- Mounting plate for the relays, breakers and contactors of a packing machine; 300 a year.
- Datum: the plate's centre, seen from the front.
- Behind it: two steel cross members with M5 nuts, at x ±170 and y ±117.5 mm. Each has a face 25 mm high, centred on its nuts.
- On it: a 35 mm device rail along y = 0, and two wiring ducts, 30 mm wide, along y = ±85. All three are 290 mm long and held by M4 screws at x ±135.
- Devices on the rail reach 42.5 mm above and below it, and wires need a way between them and the ducts.
- An M5 earth stud at (168, 0) joins the machine's earth wires, and must make good contact with the plate.
- It gets its devices on the bench, then goes in through a clear opening of 393 x 524 mm.
- Load: about 3 kg in all. Dry air.

The plate has to pass a 393 mm opening and still reach screws 340 mm apart. At 380 mm wide it does both, with 6.5 mm to spare on each side. Its height of 260 mm ends flush with the cross members and leaves 30 mm beyond the ducts for the M5 screws.

Aluminium 5052, 3 mm thick, needs no paint in dry air, so the earth stud bears on bare metal without masking. The plate weighs 0.8 kg, which helps when it is lifted in with its devices on.

Rail and ducts are screwed on from the front. Three millimetres would hold only four turns of M4, so six 5.4 mm holes take press nuts from behind. The outer nuts end at y 89 and the cross members begin at 105, so they do not meet. Those six are drilled; laser cutting makes the outline and the five 5.5 mm holes for the M5 screws and the stud.

The model, in OpenSCAD:

```openscad
// Gear plate.

$fn = 96;

ANGLE_W = 25;
GEAR_W = 380;
GEAR_H = 260;
GEAR_T = 3;
GEAR_HOLES = [for (x = [-170, 170], s = [-1, 1]) [x, s * (GEAR_H - ANGLE_W) / 2]];
DUCT_Y = 85;
RAIL_SCREW_X = [-135, 135];
EARTH_AT = [168, 0];
GEAR_NUTS = [for (x = RAIL_SCREW_X, y = [-DUCT_Y, 0, DUCT_Y]) [x, y]];
CLEAR_M5 = 5.5;
CLINCH_M4 = 5.4;  // hole
CORNER_R = 5;
eps = 0.01;

// Rectangular pad with corner radius r, from z0 to z1.
module slab(w, h, z0, z1, r) {
    translate([0, 0, z0])
        linear_extrude(z1 - z0)
            offset(r)
                square([w - 2 * r, h - 2 * r], center = true);
}

// Cutters through the plate.
module drill(d, at) {
    for (p = at)
        translate([p[0], p[1], -GEAR_T - eps])
            cylinder(d = d, h = GEAR_T + 2 * eps);
}

difference() {
    slab(GEAR_W, GEAR_H, -GEAR_T, 0, r = CORNER_R);
    drill(CLEAR_M5, concat(GEAR_HOLES, [EARTH_AT]));
    drill(CLINCH_M4, GEAR_NUTS);
}
```
